Housing of an air gripper: cylinder, jaw carrier and mount. Depths run from its top face, radii from its axis.
- Bracket: M12 x 1 stem through 4.5 mm plate between two 4 mm nuts, or two M4 side screws 16.5 apart, at depth 5.5.
- Air: M5 fitting with 6 mm thread in the stem's end, 8 bar at most.
- Piston: 15.9 diameter, 6 long, crown at depth 9, stroke 4 down. Its seal runs in a 16 bore and is 16.5 free; it enters from below.
- Screwed seat below: M18 x 1, 19.6 flange, shoulder at depth 48.2, flush or sunk.
- Four jaws at 90°, 8 wide, on 3 mm m6 dowels at radius 13, depth 38.5; 114 N each. Tails reach up to depth 18.2, outside radius 12; below depth 20 they reach the axis side.
- Each jaw's 4 mm spring pushes inward on radius 10 at depth 46.
- Greased, beside a press; 500 a year.

Cylinder, pivots and stem are one piece of 6061-T6, so no joint between them has to hold air or keep the jaws true to the bore. At 500 a year it is milled and turned from square bar. Hard anodising gives the seal its running surface.

The main conflict is between bore and jaw tails. The windows are blind, with floors at radius 10, which leaves 2 mm round the 16 mm bore: 0.8 × 8 / 2 = 3.2 MPa at 8 bar. The slots open inward only from depth 20. The piston's lower face stops at 19, so the seal stays in unbroken bore. Below that a lead-in widens to 17 mm, and the 16.5 mm seal passes thread and ports freely.

The slots are 8.15 mm wide for 8 mm jaws. Bosses on front and back carry the second pair of pivots. They start 14.5 mm down, so the faces round the side screws stay flat.

CAD program (build123d, mm):

```python
"""Body. Origin: the middle of the top face."""

from math import cos, radians, sin, tan
from build123d import *

BODY_W, BODY_H, BODY_CHAMFER = 35, 50, 0.6
BODY_T = 20  # front to back, without the bosses
BOSS_W, BOSS_DEPTH, BOSS_CORNER_R = 17, 14.5, 2.5
BOSS_ROOT_R = 2.3  # the corner of the nearest bull-nose mill
MOUNT_D, MOUNT_PITCH, MOUNT_DEPTH = 4.5, 16.5, 5.5  # clearance for M4, ISO 273
WINDOW_D, WINDOW_DEPTH = 13, 22
SLOT_W, SLOT_CHAMFER = 8.15, 0.3
SLOT_FLOOR = 10  # radius of the floor of slots and windows
PORT_FROM, PORT_TO, PORT_R = 20, 43.8, 1.65  # for roller and pivot eye, the slots open into the wider room under the cylinder's lead-in
PIVOT_R, PIVOT_DEPTH = 13, 38.5
PIN_PRESS_D = 2.98
PIN_MOUTH_D = 3.6
DRILL_POINT = 118
BORE_D, ROOF_DEPTH, BORE_TO = 16, 9, 19  # at full stroke the whole piston is in the unbroken bore, the seal's heel 2.1 from its end
BORE_LEAD = 0.85  # an unbroken 30 degree cone, wider than the free seal, closes its lip
DOME_D, DOME_POINT = 12, 140  # a drill's point in the roof lets the air in over the piston
LEAD = 0.3  # lead-in of bores and shaft ends
FINE_PITCH = 1
STEM_D = 12
STEM_H = 15.5
THREAD_CHAMFER = 0.7
AIRWAY_D = 2.5
M5, M5_PITCH, INLET_THREAD_L, INLET_DRILL_L = 5, 0.8, 7, 9  # M5 air port
SEAT_D = 18
SEAT_TAP_L = 11.5
FLANGE_RECESS_D, FLANGE_RECESS_H = 23, 1.8  # sinks the flange clear of the fingers at their narrowest setting
DOME_H = DOME_D / 2 / tan(radians(DOME_POINT / 2))
UP, DOWN = (Align.CENTER, Align.CENTER, Align.MIN), (Align.CENTER, Align.CENTER, Align.MAX)


def polar(length, angle):
    return Vector(length * cos(radians(angle)), length * sin(radians(angle)))


def half_section(*points):
    """The half section of a turned piece, from (diameter, z) points."""
    with BuildSketch(Plane.XZ) as sketch:
        Polygon(*[(d / 2, z) for d, z in points], align=None)
    return sketch.sketch


def slot_outline():
    """A jaw's window and slot, which runs out below the body."""
    with BuildSketch() as sketch:
        with Locations((0, -WINDOW_DEPTH)):
            Circle(WINDOW_D / 2)
            Rectangle(SLOT_W, BODY_H - WINDOW_DEPTH + SLOT_W, align=(Align.CENTER, Align.MAX))
    return sketch.sketch


sides = [Plane(polar(BODY_W / 2, a), x_dir=polar(1, a + 90), z_dir=polar(1, a)) for a in (0, 90, 180, 270)]
with BuildPart() as body:
    Box(BODY_W, BODY_T, BODY_H, align=DOWN)
    chamfer(body.edges().group_by(Axis.Z)[-1], BODY_CHAMFER)
    with BuildSketch() as plan:
        Rectangle(BODY_W, BODY_T)
        chamfer(plan.vertices(), BODY_CHAMFER)
    extrude(amount=-BODY_H, mode=Mode.INTERSECT)

    # Stem
    Cylinder(STEM_D / 2, STEM_H, align=UP)
    chamfer(body.edges().sort_by(Axis.Z)[-1], THREAD_CHAMFER)

    # Boss for the front jaw, and its twin at the rear
    with BuildSketch(Plane.XZ) as boss:
        with Locations((0, -BOSS_DEPTH)):
            Rectangle(BOSS_W, BODY_H - BOSS_DEPTH, align=(Align.CENTER, Align.MAX))
        fillet(boss.vertices().group_by(Axis.Y)[-1], BOSS_CORNER_R)
    extrude(amount=BODY_W / 2, both=True)

    def round_boss(y):
        return [e for e in body.edges() if abs(abs(e.center().Y) - y) < 0.01 and abs(e.center().X) < BOSS_W / 2 + 0.01 and 0.01 - BODY_H < e.center().Z < 0.01 - BOSS_DEPTH]

    fillet(round_boss(BODY_T / 2), BOSS_ROOT_R)
    chamfer(round_boss(BODY_W / 2), BODY_CHAMFER)

    def round_slot(side):
        middles = [(e, side.to_local_coords(e @ 0.5)) for e in body.edges()]
        return [e for e, m in middles if abs(m.Z) < 0.01 and slot_outline().face().is_inside(m, 0.01)]

    # Window and jaw slot with a chamfered rim, and their opening under the cylinder, on each side
    for side in sides:
        extrude(side * slot_outline(), amount=SLOT_FLOOR - BODY_W / 2, mode=Mode.SUBTRACT)
        chamfer(round_slot(side), SLOT_CHAMFER)
        with BuildSketch(side):
            with Locations((0, -PORT_FROM)):
                RectangleRounded(SLOT_W, PORT_TO - PORT_FROM, PORT_R, align=(Align.CENTER, Align.MAX))
        extrude(amount=-BODY_W / 2, mode=Mode.SUBTRACT)

    # Air port and airway
    tapped_to, drilled_to = STEM_H - INLET_THREAD_L, STEM_H - INLET_DRILL_L
    revolve(half_section(
        (0, STEM_H), (M5, STEM_H), (M5, tapped_to), (M5 - M5_PITCH, tapped_to), (M5 - M5_PITCH, drilled_to),
        (AIRWAY_D, drilled_to - LEAD), (AIRWAY_D, -ROOF_DEPTH), (0, -ROOF_DEPTH)), Axis.Z, mode=Mode.SUBTRACT)

    # Cylinder bore with its lead-in, and the spring seat's thread and recess
    core_d, thread_z, recess_z = SEAT_D - FINE_PITCH, SEAT_TAP_L - BODY_H, FLANGE_RECESS_H - BODY_H
    revolve(half_section(
        (0, DOME_H - ROOF_DEPTH), (DOME_D, -ROOF_DEPTH), (BORE_D, -ROOF_DEPTH), (BORE_D, -BORE_TO), (core_d, -BORE_TO - BORE_LEAD), (core_d, thread_z),
        (SEAT_D, thread_z), (SEAT_D, recess_z), (FLANGE_RECESS_D, recess_z), (FLANGE_RECESS_D, -BODY_H), (0, -BODY_H)), Axis.Z, mode=Mode.SUBTRACT)

    # Mounting holes and pivot holes
    with Locations(Plane.XZ):
        with Locations((-MOUNT_PITCH / 2, -MOUNT_DEPTH), (MOUNT_PITCH / 2, -MOUNT_DEPTH)):
            Hole(MOUNT_D / 2)
    for side, thickness in zip(sides, (BOSS_W, BODY_T) * 2):
        with Locations(side.offset((thickness - BODY_W) / 2 + LEAD)):
            with Locations((-PIVOT_R, -PIVOT_DEPTH), (PIVOT_R, -PIVOT_DEPTH)):
                CounterSinkHole(PIN_PRESS_D / 2, PIN_MOUTH_D / 2 + LEAD * tan(radians(DRILL_POINT / 2)), thickness / 2, DRILL_POINT)

result = body.part
```
